Each suction cup of a sheet lifter hangs on a ball joint and may tilt 10 degrees any way; this part is the joint's fixed half. Measured up from the ball's centre, a 16 mm boss with an M8 through thread, 11 mm long, starts at 14.5 mm, and a sliding arm passes at 28 mm. The ball sits in a brass housing with an 18 mm spherical seat, open below, and its neck leaves through a 13.5 mm throat. A rubber disc presses up from 6 mm below the centre. The pull is 0.5 kN, indoors, and 40 are made a year. It has to be tightened from below, through the housing.

The housing is already on the stem when it is screwed in, so the only way to turn it is through the ball. I put a socket for a 5 mm hex key in a flat on the ball's underside, 6.5 mm below the centre. The rubber disc bears on the same flat, squeezed by 0.5 mm, and takes out rattle.

It is turned from C45 in one chucking, so ball and thread are true to each other, then broached and zinc-plated. The ball is 17.9 mm for the 18 mm seat. The 9 mm neck leaves room for the tilt.

A 13 mm collar seats on the boss and sets the height. The threaded end is 11 mm long with its relief, so the tip ends 2.5 mm below the arm. The thinnest section is the 6.2 mm relief above the collar: 500 N over 30 mm² is 17 MPa.

The model, in build123d:

```python
"""Ball stem. The ball's centre is the origin."""

from math import radians, sqrt, tan
from build123d import *

BALL_BOSS = (16, 7.5, 12, 3.5)
BEAM = 80
BEAM_Z = 167
BEAM_TOP = BEAM_Z + BEAM / 2
SLEEVE = 90
SLEEVE_WALL = 4
ARM = 40
HOLDER = 50
SLEEVE_Z = BEAM_TOP + SLEEVE_WALL - SLEEVE / 2
ARM_Z = SLEEVE_Z - SLEEVE / 2 - ARM / 2
HOLDER_Z = ARM_Z + ARM / 2 + SLEEVE_WALL - HOLDER / 2
BALL_D, BALL_Z, BALL_FLAT, BALL_NECK = 17.9, 53, 6.5, 9
BALL_KEY, BALL_KEY_PLAY, BALL_KEY_DEPTH, BALL_KEY_DRILL = 5, 0.1, 5, 7  # takes an ISO 2936 key
BALL_COLLAR, BALL_COLLAR_T, BALL_THREAD, BALL_THREAD_L, BALL_RELIEF, BALL_RELIEF_L = 13, 2, 8, 11, 6.2, 2
BALL_SHOULDER = HOLDER_Z - HOLDER / 2 - BALL_BOSS[1] - BALL_Z
CUT = Mode.SUBTRACT


def half_section(*corners):
    """A sketch of (radius, z) corners, to be revolved about Z."""
    with BuildSketch(Plane.XZ) as section:
        Polygon(*corners, align=None)
    return section.sketch


def hexagon(plane, flats):
    with BuildSketch(plane) as section:
        RegularPolygon(flats / 2, 6, major_radius=False)
    return section.sketch


def point_length(drill, angle=118):
    return drill / 2 / tan(radians(angle / 2))


radius, tip = BALL_D / 2, BALL_SHOULDER + BALL_THREAD_L
flat, waist = sqrt(radius**2 - BALL_FLAT**2), sqrt(radius**2 - (BALL_NECK / 2) ** 2)
lead = (BALL_THREAD - BALL_RELIEF) / 2
with BuildPart() as stem:
    with BuildSketch(Plane.XZ):
        with BuildLine():
            ThreePointArc((flat, -BALL_FLAT), (radius, 0), (BALL_NECK / 2, waist))
            Polyline((BALL_NECK / 2, waist), (BALL_NECK / 2, BALL_SHOULDER - BALL_COLLAR_T - 1), (BALL_COLLAR / 2, BALL_SHOULDER - BALL_COLLAR_T + 1),
                     (BALL_COLLAR / 2, BALL_SHOULDER), (BALL_RELIEF / 2, BALL_SHOULDER), (BALL_RELIEF / 2, BALL_SHOULDER + BALL_RELIEF_L),
                     (BALL_THREAD / 2, BALL_SHOULDER + BALL_RELIEF_L), (BALL_THREAD / 2, tip - lead), (BALL_RELIEF / 2, tip), (0, tip),
                     (0, -BALL_FLAT), (flat, -BALL_FLAT))
        make_face()
    revolve(axis=Axis.Z)
    floor = BALL_KEY_DRILL - BALL_FLAT
    revolve(half_section((0, -BALL_FLAT), (BALL_KEY / 2, -BALL_FLAT), (BALL_KEY / 2, floor), (0, floor + point_length(BALL_KEY))), Axis.Z, mode=CUT)
    extrude(hexagon(Plane.XY.offset(-BALL_FLAT), BALL_KEY + BALL_KEY_PLAY), BALL_KEY_DEPTH, mode=CUT)

result = stem.part
```
